Transformer coils are pressed from above and below by earthed steel beams, and insulating blocks, four at each end of each of three coil sets, must carry that force across the 40 mm between a beam's flange and the flat ring on the coils' end. The flange lies 100 to 150 mm from the core's middle plane; under the ring the low-voltage winding lies at 76 to 103 mm radius and the high-voltage winding at 110 to 147 mm, about a centre 40 mm from that plane, and copper risers 50 mm wide pass on the coil's centre line. Four tie rods of about 10 kN each load twelve blocks at a time, 3.3 kN a block, in oil at up to about 100 °C; 7,200 are needed a year.

Each block is a strut and an insulator at once. Densified wood is strong in compression, takes up oil and is easily sawn, so the part is a plain block of 40 × 70 × 40 mm without holes, glued to the ring.

- The 40 mm height fills the space between ring and flange and keeps the earthed beam that much further from the high-voltage winding.
- The 70 mm length runs from 100 to 170 mm from the core's middle plane. Set 55 mm to the side of the centre line, its middle covers radii from about 81 to 141 mm, so it presses on both windings.
- The 40 mm width then leaves 10 mm to the riser.
- The flange bears on 40 × 50 mm of it: 3,300 / 2,000 = 1.7 MPa. Against each block of the middle coil set the flange has a 13.5 mm bolt hole, which leaves 1,857 mm²: 3,300 / 1,857 = 1.8 MPa. Both are light for this wood. Short-circuit forces come on top and are to be tested.

The part in CadQuery (millimetres):

```python
"""Coil block."""

import cadquery as cq

STEPS = [(140, 130), (120, 166), (90, 194)]  # packets: strip width, stack
LIMB_W = STEPS[0][0]
BEAM_H = 100
BLOCK = (40, 70, LIMB_W - BEAM_H)

result = cq.Workplane("XY").box(*BLOCK, centered=(True, True, False))
```
